A motor tilts the throwing head of a ball machine through 60°. Design the toothed piece on the head that its pinion drives.

- Datum: the tilt axis. Angles are measured on the head from its rearward line, upward positive.
- Pinion: steel, 18 teeth, module 1.5, 20° pressure angle, 8 wide, with its axis 94.5 from the tilt axis. Seen from the head, it moves from −28° to +32°.
- The head offers three flat bosses for 4.2 mm thread-forming screws, on a radius of 66 at −24°, 2° and 28°. Their faces are level with the near end of the pinion's teeth.
- A fixed plate passes 15.5 from the bosses' faces.
- The drive peaks at 13 N m about the tilt axis. Gear friction also holds the aim between shots.
- No lubrication on site; courts are dusty. 2,000 a year.

The pinion's place gives a pitch radius of 94.5 − 13.5 = 81, which is 108 teeth on a full circle. The travel needs 60° of that. I make 23 teeth, from about −35° to 39°, so two spare teeth stay beyond the pinion at each end.

Acetal runs dry on steel and moulds accurately. At the drive's peak a tooth carries 13 / 0.081 = 160 N, and with a form factor of 0.45 the stress is 160 / (8 × 1.5 × 0.45) = 30 MPa, about half of what acetal stands.

Only the rim has the full 8 mm width. Inside it the piece thins to a 3 mm web, so the screw heads lie within the gear's thickness and stay clear of the fixed plate. The inner edge is cut back to a radius of about 56, just enough to surround the three 4.5 mm screw holes.

CAD program (CadQuery, mm):

```python
"""Elevation sector, drawn about the tilt axis. z = 0 lies on the head's bosses and z points away from the head;
x is the head's rearward line and y points down, so angles have the opposite sign to the brief's."""

from math import acos, cos, degrees, pi, radians, sin, tan
import cadquery as cq

SIDES = (-1, 1)
M4_CLEAR = 4.5
ELEVATION = 20
MODULE, BACKLASH, GEAR_WIDE = 1.5, 0.24, 8
TILT_TEETH = 108
MESH_ANGLE = -28                              # of the elevation pinion about the pivot, from the rear upward
SECTOR_WEB = 3
SECTOR_SCREWS = [(66, angle) for angle in (-24, 2, 28)]


def polar(r, angle):
    return r * cos(radians(angle)), r * sin(radians(angle))


def gear_teeth(outline, teeth, angles):
    """The outline continued by involute teeth at these angles, anticlockwise, root to root."""
    pitch = MODULE * teeth / 2
    base, root, tip = pitch * cos(radians(20)), pitch - 1.25 * MODULE, pitch + MODULE
    involute = lambda r: tan(acos(base / r)) - acos(base / r)
    half = lambda r: degrees((pi / 2 - BACKLASH / 2 / MODULE) / teeth + involute(pitch) - involute(r))
    radii = [root + (tip - root) * share for share in (0, 0.2, 0.55, 1)]
    for angle in angles:
        rise, fall = ([polar(r, angle + s * half(r)) for r in radii] for s in SIDES)
        outline = (
            outline.lineTo(*rise[0])
            .spline(rise[1:], includeCurrent=True)
            .lineTo(*fall[-1])
            .spline(fall[-2::-1], includeCurrent=True)
        )
    return outline


def sector(teeth, angles, corners, holes):
    """A toothed rim on a thinner web."""
    gear = gear_teeth(cq.Workplane("XY").polyline(corners), teeth, angles).close().extrude(GEAR_WIDE)
    r = (MODULE * (teeth - 2.5) - 7) / 2
    recess = cq.Solid.makeCone(r, r + GEAR_WIDE * tan(radians(2)), GEAR_WIDE, pnt=cq.Vector(0, 0, SECTOR_WEB))
    screws = cq.Workplane("XY").pushPoints(holes).circle(M4_CLEAR / 2).extrude(GEAR_WIDE)
    return gear.cut(cq.Workplane(obj=recess)).cut(screws)


angles = [-(MESH_ANGLE + ELEVATION) + k * 360 / TILT_TEETH for k in range(-14, 9)]

result = sector(TILT_TEETH, angles, [polar(56, angles[-1] + 1 + k * (angles[0] - angles[-1] - 2) / 4) for k in range(5)],
                [polar(r, -angle) for r, angle in SECTOR_SCREWS])
```
